- This box carries the two cable sockets on the back of a robot arm's base and leads their wires inside.
- Datum: middle of the four threads on the base's flat pad, X across, Y up, Z outward. The pad is at least 71 mm wide and reaches from Y −36 to 31.5.
- Pad threads: four M4, 9.5 mm deep, at X ±29, Y ±25.
- Wire window in the pad: 50 × 20 mm, centred at Y −4.
- Power socket: M25 × 1.5 thread, 5 mm long, 30 mm hexagon. Signal socket: M16 × 1 thread, 5 mm long, 22 mm hexagon. Each brings its own O-ring and needs a flat face.
- A foam gasket 1.5 mm thick, to be squeezed to 1 mm, seals the box to the pad.
- Sealed to IP67; 0 to 45 °C; plugs are pulled by hand.
- 2,000 a year.

Two threads, a flat sealing face and a pocket suit milling from 6061-T6 bar. At 2,000 a year that avoids a casting die, and the threads are cut in the same work. The outside is painted.

The box is 70 × 62 × 24 mm. Its front wall is 5 mm, the full length of the socket threads. The sockets sit side by side at X −14 and 17, both at Y 2, so their hexagons clear each other.

The pocket is 60 × 32 mm and 19 mm deep, from Y −14 to 18, and takes in the whole window. Round it runs a rebate 3.5 mm wide and 1 mm deep. The metal outside it meets the pad and stops the gasket at 1 mm.

All four screws seat 17 mm above the pad, so one length, M4 × 25, enters 8 mm into each thread. The upper pair sits in 8 mm counterbores. The lower pair stands on a step across the bottom 14 mm, which leaves a 3 mm wall to the pocket.

The model, in FreeCAD:

```python
"""Connector box."""

import FreeCAD as App
import Part
from FreeCAD import Vector

GASKET_GAP = 1
BOX_W = 70
BOX_H = 62
BOX_L = 24
BOX_WALL = 3
BOX_STEP, BOX_SCREWS = (14, 7), [(x, y) for x in (-29, 29) for y in (-25, 25)]
BOX_ROOM, BOX_REBATE = (60, 32, 2), 3.5  # width, height and rise of its middle; the gasket's seat round it
POWER_SOCKET, SIGNAL_SOCKET = dict(at=(-14, 2), thread=25), dict(at=(17, 2), thread=16)


def rounded_block(width, height, corner, length, rise=0):
    """A block up from z = 0 with rounded upright edges, its middle at y = rise."""
    box = Part.makeBox(width, height, length, Vector(-width / 2, rise - height / 2, 0))
    upright = [e for e in box.Edges if e.BoundBox.ZLength > length / 2]
    return box.makeFillet(corner, upright)


def holes(d, points, top, depth, through=True):
    """A group of holes down from z = top."""
    depth += 0.01 * through
    return [Part.makeCylinder(d / 2, depth + 1, Vector(x, y, top - depth)) for x, y in points]


CLEAR = {3: 3.4, 4: 4.5, 5: 5.5, 6: 6.6, 8: 9}
BOX_SEAT = BOX_L - BOX_STEP[1]
BOX_HOLES = [
    *holes(8, [p for p in BOX_SCREWS if p[1] > 0], BOX_L, BOX_STEP[1], through=False),
    *holes(CLEAR[4], BOX_SCREWS, BOX_SEAT, BOX_SEAT),
]
for s in (POWER_SOCKET, SIGNAL_SOCKET):
    BOX_HOLES += holes(s["thread"], [s["at"]], BOX_L, BOX_WALL + 2)


def box_room(more=0):
    """Width, height and corner of the room in the box, or of a line that lies so much outside it."""
    return BOX_ROOM[0] + 2 * more, BOX_ROOM[1] + 2 * more, 7 + more


part = rounded_block(BOX_W, BOX_H, 6, BOX_L)
part = part.cut(Part.makeBox(2 * BOX_W, BOX_H / 2 + BOX_STEP[0], BOX_STEP[1] + 1, Vector(-BOX_W, -BOX_H, BOX_SEAT)))
for more, depth in ((0, BOX_L - BOX_WALL - 2), (BOX_REBATE, GASKET_GAP)):
    part = part.cut(rounded_block(*box_room(more), depth, rise=BOX_ROOM[2]))
for hole in BOX_HOLES:
    part = part.cut(hole)

result = part.removeSplitter()
Part.show(result)
```
